Design the lid for a cable box on the side of a welding robot's turret. The box's machined face is 124 × 114 mm. From its middle, M4 threads 8 mm deep lie at x = ±53, y = ±49. The opening runs out through the edge at x = +62, where a 2 mm thick plate is screwed to the adjoining face with its edge flush with the lid's seat; the lid must close that joint as well. It carries no load beyond knocks, but has to keep out dust, spatter and splashes, with sealant under it. A fitter removes it to reach the harness. 300 are needed each year.

A flat lid is enough here, because the face is already machined and sealant fills what remains. It is laser-cut from 2 mm DC01 sheet, which resists knocks, and an M4 × 8 screw still gets 6 mm of thread.

The one feature that matters is its offset outline. Three edges follow the box's face, at x = −62 and y = ±57. The fourth goes on to x = +64, so the lid covers the full 2 mm edge of the neighbouring plate. Ending it at +62 would leave the seam between plate and casting open to spatter from the front.

The blank is therefore 126 × 114 mm, with 4 mm corner radii. Four 4.5 mm holes at ±53 and ±49 give the screws a little room.

The part in build123d (millimetres):

```python
"""Box cover. It laps over the edge of the sleeve plate."""

import math
from build123d import *

SHEET = 2
CLEARANCE = {3: 3.4, 4: 4.5, 5: 5.5, 6: 6.6, 8: 9, 10: 11, 12: 13.5, 16: 18}


def corners_of(w, h, about=(0, 0)):
    return [(about[0] + i * w / 2, about[1] + j * h / 2) for i, j in ((1, 1), (-1, 1), (-1, -1), (1, -1))]


def up(z, x=0, y=0):
    return Plane((x, y, z), x_dir=(1, 0, 0), z_dir=(0, 0, 1))


def flat_face(edges):
    face = Face(Wire(edges))
    return face if face.normal_at().Z > 0 else -face


def outline(*corners):
    """A face with straight sides through (x, y), or (x, y, radius) where the corner is round."""
    points, ends = [Vector(*c[:2]) for c in corners], []
    for k, (p, c) in enumerate(zip(points, corners)):
        a, b = (points[k - 1] - p).normalized(), (points[(k + 1) % len(points)] - p).normalized()
        r, half = c[2] if len(c) > 2 else 0, math.acos(a.dot(b)) / 2
        ends.append((p + a * (r / math.tan(half)), p + (a + b).normalized() * (r / math.sin(half) - r), p + b * (r / math.tan(half))) if r else (p, p,
                p))
    edges = []
    for before, (start, middle, end) in zip([ends[-1], *ends], ends):
        edges += [Edge.make_line(before[2], start)] if (start - before[2]).length > 1e-6 else []
        edges += [Edge.make_three_point_arc(start, middle, end)] if start != end else []
    return flat_face(edges)


def oblong(x0, x1, y0, y1, r=0):
    return outline((x0, y0, r), (x1, y0, r), (x1, y1, r), (x0, y1, r))


def disc(d, x=0, y=0):
    return Face(Wire.make_circle(d / 2, up(0, x, y)))


def prism(profile, z0, z1, plane=Plane.XY, mode=Mode.ADD):
    profiles = profile if isinstance(profile, list) else [profile]
    extrude([plane.offset(z0) * f for f in profiles], z1 - z0, dir=plane.z_dir, mode=mode)


def plate(profile, thickness, *cut_outs):
    """A flat piece on z = 0."""
    with BuildPart() as p:
        prism(profile, 0, thickness)
        prism(list(cut_outs), 0, thickness, mode=Mode.SUBTRACT)
    return p.part


def screw_holes(points, size):
    return [disc(CLEARANCE[size], x, y) for x, y in points]


BOX_SIZE = (124, 114)
BOX_SCREWS = corners_of(BOX_SIZE[0] - 18, BOX_SIZE[1] - 16)

long, wide = BOX_SIZE[0] / 2, BOX_SIZE[1] / 2

result = plate(oblong(-long, long + SHEET, -wide, wide, 4), SHEET, *screw_holes(BOX_SCREWS, 4))
```
